Six power transistors on a motor's circuit board must pass their heat to the aluminium cover above them.

- The transistors are 3.3 mm square and 0.8 mm high. They stand in one straight row, centres 2.3, 8.3 and 12.9 mm to each side of the middle.
- The cover's flat face lies 1.2 mm above their tops; board thickness and machining shift this a little.
- The part must fill that gap on all six at once without straining the solder joints, and must not conduct electricity.
- The cover comes off for service, and the part should come away with it.
- The room is closed and dry; the board may reach 80 °C.
- 1,000 a year.

A gap that varies, over six parts that must not be pushed hard, calls for something soft. Filled silicone sheet conducts heat, insulates and takes 80 °C. A steel-rule die cuts it, which is a cheap tool for a flat shape.

- Thickness is 1.5 mm. In the 1.2 mm gap it is squeezed by 0.3 mm, a fifth, so it still touches if the gap grows slightly.
- The row measures 2 × 12.9 + 3.3 = 29.1 mm by 3.3 mm. The pad is 30 × 4 mm, so it covers every transistor with about 0.4 mm to spare.
- One strip is placed in one move, where six squares would need six.
- Corners have a 1 mm radius.
- One face is adhesive and sticks to the cover, so the pad lifts off with it.

The part in CadQuery (millimetres):

```python
"""Thermal pad. As cut; the cover squeezes it by a fifth."""

import cadquery as cq

PAD_SIZE, PAD_R, PAD_T = (30, 4), 1, 1.5

pad = cq.Workplane("XY").rect(*PAD_SIZE).extrude(PAD_T).edges("|Z").fillet(PAD_R)

result = pad
```
